On the drive rotor of a screw compressor a roller bearing and a four-point ball bearing, both 50 x 90 x 20 mm, stand side by side. Their inner rings are held 4 mm apart by a distance piece and shims, up to 62 mm in outside diameter; this part does the same for the outer rings. It hands 2.5 kN of gas thrust and 0.7 kN of spring force from the ball bearing's ring to the roller bearing's. The rings can bear on it between diameters of 80 and 88 mm. The casing's bore is 90 mm round half of its length and 90.4 mm round the rest. Oil at up to 110 °C must pass through the middle. We build 300 machines a year.

This is a plain ring, 4 mm long, turned from C45 with ground faces. The faces matter most: if they aren't parallel, they tilt one bearing ring against the other. The outside is 89.8 mm, which slides into the 90 mm bore and still stays nearly central. The bore is 80 mm, level with the inner edge of the bearing faces, so it uses all of their width and leaves 9 mm all round the shims for oil. The load is 3.2 kN on an area of π/4 × (88² − 80²) = 1,056 mm², or 3 MPa, so there is no reason to harden it.

The model, in CadQuery:

```python
"""Male outer spacer."""

import cadquery as cq

NU210 = (50, 90, 20)
SPACER_L = 4


def make_ring(inside, outside, length):
    """A plain ring, from its two diameters and its length."""
    return cq.Workplane("XY").circle(outside / 2).circle(inside / 2).extrude(length)


result = make_ring(NU210[1] - 10, NU210[1] - 0.2, SPACER_L)
```
